Posts hold up the steel plate that carries a mobile robot's upper covers. This one stands at each front corner; two more stand at the rear.

- Foot: on a 4 mm steel bracket with a hole of 8.4 mm. It must locate itself there for welding.
- Head: the plate's underside is 92 mm above the bracket's top face. The plate is 4 mm thick, with a 6.6 mm hole on the post's axis for an M6 screw from above.
- The plate comes off for repairs; the post stays.
- When people push the robot by its covers, up to 210 N acts sideways on the plate, shared by four posts.
- 600 a year.

Each post takes about 53 N at its head. On 92 mm that is 4.8 N m at the foot, and a 14 mm round bar sees only 18 MPa. The diameter comes from the ends instead: 14 mm leaves 4 mm of wall round an M6 thread and a shoulder 3 mm wide round the spigot.

I turn it from S235 bar, which welds well. The spigot is 8 mm in diameter and 3 mm long, so it centres the post in the 8.4 mm hole and stays short of the bracket's underside. The shoulder sets the height, so the 92 mm length is the size that matters.

The M6 thread is 12 mm deep. An M6 x 12 screw through the 4 mm plate uses 8 mm of it. The spigot's tip and the head have 0.5 mm chamfers.

CAD program (OpenSCAD, mm):

```openscad
// Corner post.

$fn = 96;

BAND_Z = 200;
PLATE = 4;
CASTOR_H = 100;
BRACKET_TOP = CASTOR_H + PLATE;
POST_D = 14;
POST_SPIGOT = 8;
SPIGOT_L = 3;
CHAMFER = 0.5;
CEILING_Z = BAND_Z - PLATE;
PITCH = 1; // M6

POST_L = CEILING_Z - BRACKET_TOP;
POST_THREAD = 12;

eps = 0.01;

// A blind thread down from z, with its drilled tail.
module tapped_end(d, z, depth) {
    core = (d - PITCH) / 2;
    tail = depth + 3 * PITCH;
    rotate_extrude()
        polygon([
            [0, z + eps],
            [0, z - tail - core * tan(20)],
            [core, z - tail],
            [core, z - depth],
            [d / 2, z - depth],
            [d / 2, z + eps]
        ]);
}

// The post and its spigot, chamfered at both ends.
module post_body() {
    rotate_extrude()
        polygon([
            [0, -SPIGOT_L],
            [POST_SPIGOT / 2 - CHAMFER, -SPIGOT_L],
            [POST_SPIGOT / 2, -SPIGOT_L + CHAMFER],
            [POST_SPIGOT / 2, 0],
            [POST_D / 2, 0],
            [POST_D / 2, POST_L - CHAMFER],
            [POST_D / 2 - CHAMFER, POST_L],
            [0, POST_L]
        ]);
}

difference() {
    post_body();
    tapped_end(6, POST_L, POST_THREAD);
}
```
